Two of these posts hold a hand-operated slide valve beside the deck of a slab lifter. Sizes are from the valve's axis, seen from the front.

- The valve has a hexagon at each end, 19 mm across flats, with a corner pointing up. It must lift out upward for service, with its pipe fittings on, and must not turn or slide in use.
- The deck's tube, 33 mm in diameter, runs parallel to the valve, 27 mm to the right and 44 mm below.
- A 4 mm shelf joins the posts, from 22 to 26 mm below the axis.
- A sheet guard passes over the posts, its underside 23.5 mm above the axis.
- The hand pushes along the valve with about 50 N.
- Splash water and dust; 600 a year.

To let the valve out upward, the post is a fork. Its slot is 19.6 mm wide and ends below in a half hexagon, so the valve sits in a V and cannot turn. An M4 set screw through the left prong, level with the axis, clamps it against sliding. That side faces outward, where a key can reach it.

I laser cut the post from 8 mm S235, thick enough for an M4 thread in its edge. At 36 mm wide, it has 8.2 mm prongs beside the slot, about the length of the screw. The top ends 23.5 mm above the axis, under the guard, with 4 mm rounded corners.

The lower right edge is cut to the deck tube's 16.5 mm radius. This sets the post's distance from the tube and gives a curved seam for the weld. The post can still roll round the tube and slide along it, and each degree of roll moves the valve's axis 0.9 mm, so a jig must hold both posts upright and in line while they are welded.

CAD program (FreeCAD, mm):

```python
"""Valve post. Its fork takes one hexagon of the slide valve, which a set screw clamps; its foot lies against the left deck tube."""

import math

import FreeCAD as App
import Part
from FreeCAD import Vector

LEFT = Vector(-1, 0, 0)
UP = Vector(0, 0, 1)
DECK_X = 160
DECK_Z = 83
TUBE_D = 33
SLIDER_X = -187
SLIDER_Z = 127
VALVE_POST_T = 8
VALVE_POST_W = 36
VALVE_POST_FOOT = 78
VALVE_POST_SLOT = 19.6
GUARD_H = 47
GUARD_T = 1.5
GUARD_TOP = 152


def rod(d, start, way, length):
    """A round from start along way."""
    return Part.makeCylinder(d / 2, length, start, way)


def bore(shape, d, start, way, depth):
    return shape.cut(rod(d, start, way, depth))


foot = VALVE_POST_FOOT - SLIDER_Z
top = GUARD_TOP - GUARD_T - SLIDER_Z
part = Part.makeBox(VALVE_POST_W, top - foot, VALVE_POST_T, Vector(-VALVE_POST_W / 2, foot, 0))
corners = [
    e for e in part.Edges
    if abs(e.CenterOfMass.y - top) < 1e-6 and abs(e.CenterOfMass.z - VALVE_POST_T / 2) < 1e-6
]
part = part.makeFillet(4, corners)

part = bore(part, TUBE_D, Vector(-DECK_X - SLIDER_X, DECK_Z - SLIDER_Z, 0), UP, VALVE_POST_T)

# The slot ends in the lower half of the hexagon, a corner down
half = VALVE_POST_SLOT / 2
corner = half / math.cos(math.radians(30))
slot = Part.makePolygon([
    Vector(-half, GUARD_H, 0),
    Vector(-half, -corner / 2, 0),
    Vector(0, -corner, 0),
    Vector(half, -corner / 2, 0),
    Vector(half, GUARD_H, 0),
    Vector(-half, GUARD_H, 0),
])
part = part.cut(Part.Face(slot).extrude(Vector(0, 0, VALVE_POST_T)))

part = bore(part, 4, Vector(0, 0, VALVE_POST_T / 2), LEFT, VALVE_POST_W)

result = part.removeSplitter()
Part.show(result)
```
